Needed: the inner end of a drone's detachable left wing, 300 a year. It is glued to the wing's foam and meets a fixed rib on the aircraft.

- Axes: x right, y to the nose, z up, in mm. The joint face is at x −304, and the wing's foam begins at x −306.
- The wing section runs from y 72 to −178 and from z 75 to 111.
- Bonded into the wing at z 89 are a carbon sleeve, 16 in diameter, at y 0 and a carbon pin, 6 in diameter, at y −80.
- The rib has a slot 12.7 x 4.7, centred at y −42, z 98 and 9 deep. An M3 screw crosses it vertically at x −299.5.
- A servo plug sits at y −19, z 89. Its flange, 14 x 8.5 and 1 thick, must float by 0.4 each way. A socket of 10.4 x 5.2 has to pass behind it during assembly.
- Lifting the aircraft by this wing pulls with 47 N along the span. Full sun.

Sleeve and pin carry the flight loads; this plate closes the foam and keeps the wing from sliding off. A flat printed plate of ASA, 2 mm thick, is enough, and ASA stands the sun.

A tongue of 12 x 4 mm grows from it and reaches 8.5 mm into the rib's slot. Its tip is chamfered by 0.8 mm to find the mouth. A 3.6 mm hole lets the lock screw through.

The plate prints lying down with the tongue upright, so the pull runs across the layers. At the hole (12 − 3.6) x 4 = 34 mm² remain, and 47 N makes 1.4 MPa there; the 2.2 mm between hole and tip shear at 2.7 MPa. Printed layers bear both.

The sleeve's and pin's holes have 0.2 mm of play for glue. For the plug there is a recess 1 mm deep and 0.8 mm larger than the flange, with a window of 10.8 x 5.6 mm that passes the socket. Three slots save weight.

The model, in CadQuery:

```python
"""Left root plate."""

import math
import cadquery as cq

PRINT_PLAY = 0.2
CHORD_Z = 89  # height of the trailing edge, the sleeve and the pin
RIB_X = 295
JOINT_X = 304
TIP_X = 876
OUTER_WING = [(JOINT_X, 72, -178, 111, 75, CHORD_Z), (TIP_X, 40, -150, 104.5, 77.5, CHORD_Z)]
EDGE = 2.4
SLEEVE = (16, 14.2)
REAR_SPAR_Y = -80
WING_PIN_D = 6
ROOT_PLATE_T = 2
ROOT_WINDOWS = [((14, 52), 14), ((-72, -52), 18), ((-122, -88), 12)]  # ends, height
TONGUE_W, TONGUE_T, TONGUE_TIP, TONGUE_HOLE = 12, 4, 4, 3.6
TONGUE_CHAMFER = 0.8
WING_LOCK = (RIB_X + 4.5, -42, 98)  # middle of the tongue, on the screw's axis
WING_PLUG_Y = -19
SOCKET = (15, 10.4, 5.2)
PLUG_FLANGE = (1, 14, 8.5)
PLUG_FLOAT = 0.4


def row_at(rows, at):
    """The row at any station between the two given rows."""
    first, last = rows
    t = (at - first[0]) / (last[0] - first[0])
    return [a + (b - a) * t for a, b in zip(first, last)]


def foil_height(u, depth, edge=EDGE):
    """The NACA four-digit thickness line at the fraction u of the chord, opened to a blunt trailing edge."""
    return (depth - 0.15 * edge) * (2.969 * u ** 0.5 - 1.26 * u - 3.516 * u ** 2 + 2.843 * u ** 3 - 1.036 * u ** 4) + u * edge / 2


def foil_points(x, nose, tail, top, bottom, mid, count=9):
    """An aerofoil, from the trailing edge over the top and back."""
    points = []
    for k in range(-count, count + 1):
        u = (1 - math.cos(0.75 * math.pi * k / count)) / (1 - math.cos(0.75 * math.pi))
        height = foil_height(u, top - mid if k < 0 else mid - bottom)
        points.append(cq.Vector(x, nose + (tail - nose) * u, mid + math.copysign(height, -k)))
    return points


def foil(*row):
    points = foil_points(*row)
    return cq.Wire.assembleEdges([
        cq.Edge.makeSpline(points, parameters=list(range(len(points)))),
        cq.Edge.makeLine(points[-1], points[0]),
    ])


def joint_plane(y, z):
    """A workplane on the joint's face of the root plate."""
    return cq.Workplane("YZ", origin=(JOINT_X, y, z))


def floating_seat(y, z):
    """A root plate's window, which lets the socket at the other end of the plug's lead pass, with the recess for the plug's flange."""
    window = joint_plane(y, z).rect(SOCKET[1] + 2 * PRINT_PLAY, SOCKET[2] + 2 * PRINT_PLAY).extrude(ROOT_PLATE_T)
    recess = joint_plane(y, z).rect(PLUG_FLANGE[1] + 2 * PLUG_FLOAT, PLUG_FLANGE[2] + 2 * PLUG_FLOAT).extrude(PLUG_FLANGE[0])
    return window.union(recess)


def tongue(lock, joint):
    """The root plate's tongue, with the hole for the lock screw."""
    x, y, z = lock
    return (
        cq.Workplane(origin=(x - TONGUE_TIP, y, z))
        .box(joint + 1 - x + TONGUE_TIP, TONGUE_W, TONGUE_T, centered=(False, True, True))
        .faces("<X").edges().chamfer(TONGUE_CHAMFER)
        .faces(">Z").workplane(origin=lock).hole(TONGUE_HOLE)
    )


def make_right_root_plate():
    sections = [foil(*row_at(OUTER_WING, x)) for x in (JOINT_X, JOINT_X + ROOT_PLATE_T)]
    plate = cq.Workplane(obj=cq.Solid.makeLoft(sections, True)).union(tongue(WING_LOCK, JOINT_X))
    for y, d in ((0, SLEEVE[0]), (REAR_SPAR_Y, WING_PIN_D)):
        plate = plate.cut(joint_plane(y, CHORD_Z).circle((d + PRINT_PLAY) / 2).extrude(ROOT_PLATE_T))
    plate = plate.cut(floating_seat(WING_PLUG_Y, CHORD_Z))
    # Lightening holes, alike in the joint rib and the root plate
    for ys, height in ROOT_WINDOWS:
        plate = plate.cut(joint_plane(sum(ys) / 2, CHORD_Z + 2).slot2D(ys[1] - ys[0], height).extrude(ROOT_PLATE_T))
    return plate


right = make_right_root_plate()

result = right.mirror("YZ")
```
